- Holds the elastic pad that ends a clamp jaw's opening swing.
- Datum: axis of its M6 fixing screw, on the jaw's flat outer face.
- Jaw side: a groove 5 mm wide and 2.5 mm deep crosses the screw axis, square to the pad's push. The M6 thread starts at the groove's floor; the screw is a 20 mm cap screw.
- Pad side: the wall that the pad strikes stands 22.5 mm from the screw axis, parallel to the groove. It spans 0.1 to 10.6 mm above the jaw face.
- The pad needs about 12 mm of thickness and must not peel off.
- Load: about 800 N toward the screw at each opening, an estimate.
- Oil mist; a million cycles; 1,600 needed yearly.

The push runs along the jaw's face, so a rib should carry it, with the screw only holding the block down. The rib is 4.94 mm wide and 2.3 mm high, and runs across the 22.4 mm block, broken by the screw hole. That leaves 81 mm²: 800 / 81 = 10 MPa in shear.

Everything but the rib and the screw hole is one constant outline. I have it extruded in 6061-T6, saw it into slices a little over 15 mm thick, mill them to 12.7 mm with the rib left standing on the back, and anodise them. The teeth then cost no machining.

The foot ends 10.5 mm from the screw, which leaves the pad its 12 mm. Seven grooves 0.8 mm deep keep the pad from sliding along the foot. They are V-shaped, with no undercut, so they don't hold it against peeling: the foot must be coated with a urethane-to-metal bonding primer before the pad is moulded on. The counterbore is 11 mm wide and 6 mm deep, so the screw head ends flush and 13.3 mm of screw reach into the jaw. The far end slopes 20° and has five larger teeth.

The part in build123d (millimetres):

```python
"""Stop block."""

from math import radians, tan
from build123d import *

EDGE_BREAK = 0.3
M6_CLEAR = 6.6
OPENING = 70
STOP_TILT = 90 - OPENING
STOP_W, STOP_T, STOP_FOOT, STOP_CROWN = 22.4, 12.7, 10.5, 15.3
RIB_W, RIB_H = 4.94, 2.3
CROWN_TEETH, CROWN_PITCH, CROWN_TOOTH = 5, 4.4, (4, 1.3)
BOND_TEETH, BOND_PITCH, BOND_TOOTH = 7, 3, (2, 1)
TOOTH_R = 0.4
STOP_CBORE_D, STOP_CBORE_DEPTH = 11, 6


def stop_profile():
    """The extruded section: a toothed foot that keys the pad, and a slanted, toothed crown."""
    half, rise = STOP_W / 2, STOP_W / 2 * tan(radians(STOP_TILT))
    rows = [(Pos(0, -STOP_FOOT), BOND_TEETH, BOND_PITCH, BOND_TOOTH), (Pos(0, STOP_CROWN) * Rot(Z=180 + STOP_TILT), CROWN_TEETH, CROWN_PITCH, CROWN_TOOTH)]
    with BuildSketch() as profile:
        Polygon((-half, -STOP_FOOT), (half, -STOP_FOOT), (half, STOP_CROWN + rise), (-half, STOP_CROWN - rise), align=None)
        for edge, count, pitch, (width, depth) in rows:
            with Locations(edge), GridLocations(pitch, 0, count, 1):
                Polygon((0, depth), (-width / 2, 0), (0, -depth), (width / 2, 0), align=None, mode=Mode.SUBTRACT)
        fillet([v for v in profile.vertices() if abs(v.X) < half - 0.01 or v.Y > 0], TOOTH_R)
    return profile.sketch


with BuildPart() as block:
    extrude(stop_profile(), STOP_T, dir=(0, 0, 1))
    Box(STOP_W, RIB_W, RIB_H, align=(Align.CENTER, Align.CENTER, Align.MAX))
    chamfer(block.edges().filter_by(Axis.X).group_by(Axis.Z)[0], EDGE_BREAK)
    with Locations((0, 0, STOP_T)):
        CounterBoreHole(M6_CLEAR / 2, STOP_CBORE_D / 2, STOP_CBORE_DEPTH)

result = block.part
```
